To check how a satellite stands during tests, an optical instrument looks at a small bright face on each of two opposite walls. The face lies on the wall's bare aluminium skin, inside a window cut in the thermal blanket. From the window's centre, the opening measures 16 mm to each side and has 4 mm corner radii. The blanket is 1 mm thick and must be able to lie flat beside it. There is no load beyond its own weight at launch, but the face sees vacuum and wide temperature swings. Two a year are needed.

Glass expands less than an aluminium wall, so a glass mirror would need a soft bond or a holder. A polished plate of 6061-T6 expands with the wall, and can simply be bonded to it.

It is 28 mm square, which leaves 2 mm to the blanket all round, so that a shifting edge doesn't cover it. At 1 mm thickness its face is flush with the blanket. The corners are rounded to 2 mm and don't catch on the films.

The laser cuts it from sheet, and tumbling and polishing follow. The limit of this choice is accuracy: so thin a plate takes on the shape of the skin and glue below it. It shows the wall's direction, and is only as flat as its bond.

The part in FreeCAD (millimetres):

```python
"""Alignment mirror."""

import FreeCAD as App
import Part
from FreeCAD import Vector

TARGET = (28, 28, 1)

size = TARGET
radius = 2

block = Part.makeBox(*size, Vector(-size[0] / 2, -size[1] / 2, 0))
upright = [e for e in block.Edges if e.BoundBox.ZLength > size[2] / 2]
block = block.makeFillet(radius, upright)

result = block
Part.show(result)
```
